The far end of a robot arm needs a piece that closes it and carries the end of its ball screw. Heights are from the arm's mounting face, widths from the centreline, depths inwards from the beam's end face. The beam is a channel 120 mm wide, 102 mm between its walls, its floor up to 18.5 mm high, with M4 threads 45 mm out and 9 high, and 55.5 out and 30 high. Two 4 mm dowels, 34 out and 8 high, stand out 5 mm. The screw's axis is 36 mm high; its 608 bearing (22 × 7 mm) starts 14 mm deep, must float 1 mm outwards, and the shaft ends 6 mm deep. Two M4 buffers, 35 out and 51 high, seat 14 mm deep and pass on up to 510 N from the drive. A front cover, underside 64.5 mm high, is held by M3 screws 17 out and 8 deep. M4 nuts must be able to enter the beam's side slots, 15 mm high. Nothing may touch the bracket on the mounting face. 200 yearly.

Bearing, buffers and cover screws all lie inside the beam, so an 11 mm plate carries a boss 14 mm deep and 86 mm wide that reaches in between the walls. I mill it from 6061 bar, with joint face, dowel holes and bearing seat in one holding, because these set the screw's line.

The seat is 8 mm deep for the 7 mm bearing, which leaves the float. Behind it, an 18 mm bore gives the shaft's end 3 mm of room and leaves a 2 mm shoulder. One dowel fits a hole and the other a slot, so small errors in their spacing do not jam the joint.

The buffers push above the screws and try to tip the plate about its lower edge. At 510 N the upper M4 screws take about 0.4 kN each, which is easy for them. The lower edge stands back 0.5 mm from the mounting face, so a bracket bears on the beam alone. A notch in each flank opens the side slots to nuts, with at least 2.7 mm of wall left outside it.

CAD program (FreeCAD, mm):

```python
"""Y end cap. Its joint face lies on z = 0 and z points out of the beam, so depths into the beam are negative; y is the height above the mounting face."""

import math
import FreeCAD as App
import Part
from FreeCAD import Vector

UP = Vector(0, 0, 1)
DOWN = Vector(0, 0, -1)
FRONT = Vector(0, -1, 0)
SIDES = (1, -1)
LEAD_IN = 0.5
SLIP = 0.02
FLOAT = 1
COVER_W = 104
COVER_T = 3.5
SLOT_DEEP = 5.2
SLOT_W = 7.4
Y_W = 120
Y_SLOT_Z = 15
Y_SCREW_Z = 36
Y_END_SCREWS = [(s * x, z) for s in SIDES for x, z in ((45, 9), (55.5, 30))]
Y_END_PINS = [(s * 34, 8) for s in SIDES]
Y_END_SLOT_L, Y_END_SLOT_DEEP = 5, 5.5  # for the second dowel of each end piece
Y_END_RELIEF = 0.5  # the end pieces stand back from the mounting face of the base
Y_COVER_Z = 68
Y_COVER_SCREW_X = 17
Y_COVER_SCREW_Y = 8
Y_WING_Z = 50
Y_CAP_T = 11
Y_CAP_STEP = 3
Y_CAP_STEP_Z = 54
Y_BOSS_W = 86
Y_BOSS_Z = 20
Y_CAP_BOSS = 14
Y_BUFFER_M, Y_BUFFER_STUD, Y_BUFFER_X, Y_BUFFER_Z = 4, 7, 35, 51
Y_TAIL_BEARING = (8, 22, 7)
COARSE = {3: 0.5, 4: 0.7}
CLEARANCE = {4: 4.5}
COUNTERBORE = {4: 8}
DRILL_POINT = 0.182  # height of a 140 degree point over its diameter


def outline(points, radius, mirrored=False):
    """A closed outline as a face; a point's third number is its own corner radius."""
    if mirrored:
        points = [*points, *[(-p[0], *p[1:]) for p in reversed(points)]]
    corners = []
    for i, p in enumerate(points):
        size = p[2] if len(p) > 2 else radius
        before, after = points[i - 1], points[(i + 1) % len(points)]
        corner = Vector(p[0], p[1], 0)
        u = (Vector(before[0], before[1], 0) - corner).normalize()
        v = (Vector(after[0], after[1], 0) - corner).normalize()
        half = u.getAngle(v) / 2
        inward = (u + v).normalize()
        reach = size / math.tan(half)
        middle = corner + inward * (size / math.sin(half) - size)
        corners.append((corner + u * reach, middle, corner + v * reach))
    edges = []
    for i, (start, middle, end) in enumerate(corners):
        edges.append(Part.Arc(start, middle, end).toShape())
        edges.append(Part.LineSegment(end, corners[(i + 1) % len(corners)][0]).toShape())
    return Part.Face(Part.Wire(edges))


def bores(profile, points, into):
    """Revolves (radius, z) points about Z, and sets the form at each point with its depth along into."""
    section = [Vector(r, 0, z) for r, z in profile]
    form = Part.Face(Part.makePolygon(section + section[:1])).revolve(Vector(0, 0, 0), UP, 360)
    turn = App.Rotation(DOWN, into)
    return [form.transformed(App.Placement(Vector(*p), turn).toMatrix()) for p in points]


def for_screws(m, points, into, depth, bore):
    """Clearance holes for M screws, counterbored so deep."""
    r, wide = CLEARANCE[m] / 2, COUNTERBORE[m] / 2
    return bores([(0, 0), (wide, 0), (wide, -bore), (r, -bore), (r, -depth), (0, -depth)], points, into)


def drill_end(d, depth):
    return [(d / 2, -depth), (0, -depth - d * DRILL_POINT)]


def tapped(m, points, into, depth):
    r, pitch = m / 2, COARSE[m]
    pilot = round(m - pitch + 0.01, 1)
    return bores([(0, 0), (r, 0), (r, -depth), (pilot / 2, -depth), *drill_end(pilot, depth + 3 * pitch)], points, into)


def reamed(d, points, into, depth):
    r, pilot = d / 2, round(d - 0.2, 1)
    return bores([(0, 0), (r + LEAD_IN, 0), (r, -LEAD_IN), (r, -depth), (pilot / 2, -depth), *drill_end(pilot, depth + 1)], points, into)


def block(xs, ys, zs):
    return Part.makeBox(xs[1] - xs[0], ys[1] - ys[0], zs[1] - zs[0], Vector(xs[0], ys[0], zs[0]))


def seat(d, deep, at, into):
    """A bored seat with a lead-in."""
    return bores([(0, 0), (d / 2 + LEAD_IN, 0), (d / 2, -LEAD_IN), (d / 2, -deep), (0, -deep)], [at], into)


def pin_slot(x, y, d, length):
    """Takes a dowel across, and leaves it free along its length."""
    r = (d + SLIP) / 2
    c = length / 2 - r
    a, b = Vector(x - c, y - r, 0), Vector(x + c, y - r, 0)
    e, f = Vector(x + c, y + r, 0), Vector(x - c, y + r, 0)
    return Part.Face(Part.Wire([
        Part.LineSegment(a, b).toShape(),
        Part.Arc(b, Vector(x + c + r, y, 0), e).toShape(),
        Part.LineSegment(e, f).toShape(),
        Part.Arc(f, Vector(x - c - r, y, 0), a).toShape(),
    ]))


def y_end_outline():
    half = Y_W / 2
    return outline([(half - 8, Y_END_RELIEF), (half, 7), (half, Y_WING_Z - 4), (half - 2, Y_WING_Z + 1), (COVER_W / 2, Y_CAP_STEP_Z + 1, 7), (COVER_W / 2, Y_COVER_Z, 2.5)], 2, True)


def y_boss_outline():
    return outline([(Y_BOSS_W / 2, Y_BOSS_Z), (Y_BOSS_W / 2, Y_COVER_Z - COVER_T)], 3, True)


def y_end_slot():
    return pin_slot(*Y_END_PINS[1], d=4, length=Y_END_SLOT_L)


def y_end_holes(thick, boss, head):
    return [
        # base screws
        *for_screws(4, [(x, y, thick) for x, y in Y_END_SCREWS], DOWN, thick, head),
        # pin
        *reamed(4 + SLIP, [(*Y_END_PINS[0], 0)], UP, 6),
        # buffers
        *tapped(Y_BUFFER_M, [(s * Y_BUFFER_X, Y_BUFFER_Z, -boss) for s in SIDES], UP, Y_BUFFER_STUD + 2),
        # cover screws
        *tapped(3, [(s * Y_COVER_SCREW_X, Y_COVER_Z - COVER_T, -Y_COVER_SCREW_Y) for s in SIDES], FRONT, 8),
    ]


Y_CAP_RIB = (15, 27, 0.8)  # flute across the outer face: from, to, deep
Y_CAP_ROOM_D, Y_CAP_ROOM_DEEP, Y_CAP_NOTCH = 18, Y_TAIL_BEARING[2] + 4, 7.5
Y_CAP_NOTCH_DEEP = SLOT_DEEP + 1.5  # between the round corners a nut sinks to the T-slot's floor


def y_cap_notches():
    """Nuts drop through them into the T-slots."""
    notches = []
    for s in SIDES:
        x0, x1 = s * Y_W / 2 - Y_CAP_NOTCH_DEEP, s * Y_W / 2 + Y_CAP_NOTCH_DEEP
        y0, y1 = Y_SLOT_Z - SLOT_W / 2, Y_SLOT_Z + SLOT_W / 2
        notches.append(outline([(x0, y0), (x1, y0), (x1, y1), (x0, y1)], 2.5))
    return notches


part = y_end_outline().extrude(UP * Y_CAP_T)
part = part.fuse(y_boss_outline().extrude(DOWN * Y_CAP_BOSS)).removeSplitter()

cuts = [
    block((-Y_W, Y_W), (Y_CAP_STEP_Z, Y_COVER_Z + 1), (Y_CAP_T - Y_CAP_STEP, Y_CAP_T + 1)),
    block((-Y_W, Y_W), Y_CAP_RIB[:2], (Y_CAP_T - Y_CAP_RIB[2], Y_CAP_T + 1)),
    *[notch.extrude(UP * Y_CAP_NOTCH) for notch in y_cap_notches()],
    *seat(Y_TAIL_BEARING[1], Y_TAIL_BEARING[2] + FLOAT, (0, Y_SCREW_Z, -Y_CAP_BOSS), UP),
    *seat(Y_CAP_ROOM_D, Y_CAP_ROOM_DEEP, (0, Y_SCREW_Z, -Y_CAP_BOSS), UP),
    y_end_slot().extrude(UP * Y_END_SLOT_DEEP),
    *y_end_holes(Y_CAP_T, Y_CAP_BOSS, 4),
]
for tool in cuts:
    part = part.cut(tool)

result = part.removeSplitter()
Part.show(result)
```
